A survey camera looks down through the belly of a drone's nose. The port needs a flat window, but the nose is round; this part joins the two.

Measure from the nose's axis and from its rear face. The port is a 36 mm hole, centred 50 mm ahead of the rear face, in a skin 0.5 mm thick. The skin's inner radius is 52.0 mm at 30 ahead, 51.0 at 50 and 49.3 at 70. The window is a coated acrylic disc, 38 mm across and 1 mm thick. It must lie parallel to the nose's axis and square to the camera's view, with at least 30 mm clear.

The only load is a thumb wiping the pane, say 10 N. Expect dust, sun and 45 °C, but no rain. Yearly need: 150.

Across the 38 mm pane, the nose's skin falls away by almost 4 mm at the sides, so the pane cannot be glued straight to it. The frame is a ring whose underside copies the skin, less 0.2 mm for glue, and whose top is a flat seat 45.5 mm below the axis.

The ring is 41 mm across. The pane drops into a 38.35 mm recess, 1.2 mm deep, so its 1 mm edge is protected. The bore is 35.5 mm, well over the 30 mm asked. A ledge about 1.4 mm wide remains, and the pane covers 1.25 mm of it for glue.

Below the seat the ring varies from about 1 mm at the sides to about 6 mm at the rear. This double-curved wedge would need a shaped cutter path or a mould, while nylon powder printing makes it directly. PA12 is tough enough for the thin sides. A thumb outside pushes the pane off its ledge, but 10 N on some 140 mm² of glue is only about 0.07 MPa.

CAD program (OpenSCAD, mm):

```openscad
// Window frame. Lies in the nose's belly round the camera's port, and gives the pane a flat seat.

$fn = 240;

BOND = 0.2;
SLIP = 0.35;  // play of the pane in its recess, on the diameter
NOSE_R = 53;
NOSE_L = 191;
NOSE_FULL = 2.1;
NOSE_WALL = 0.5;
PORT_Y = -50;  // the camera looks down through the belly
PORT_D = 36;
PANE_D = 38;
PANE_T = 1;
PANE_Z = -45.5;

function nose_radius(back, depth = 0) =
    (NOSE_R - depth) * pow(1 - pow(back / (NOSE_L - depth), NOSE_FULL), 1 / NOSE_FULL);

// The lower half of the nose, `depth` under the outside, from its base to past the port.
module nose_half(depth = 0) {
    steps = [for (a = [0 : 30]) (NOSE_L - depth) * sin(a)];
    rotate([-90, 0, 0])
        rotate_extrude(angle = 180)
            polygon(concat(
                [for (s = steps) [nose_radius(s, depth), -s]],
                [[0, -steps[len(steps) - 1]], [0, 0]]
            ));
}

difference() {
    intersection() {
        translate([0, PORT_Y, PANE_Z + PANE_T + 0.2 - 12])
            cylinder(d = PANE_D + 3, h = 12);
        nose_half(NOSE_WALL + BOND);
    }
    translate([0, PORT_Y, -60])
        cylinder(d = PORT_D - 0.5, h = 60);
    translate([0, PORT_Y, PANE_Z])
        cylinder(d = PANE_D + SLIP, h = 5);
}
```
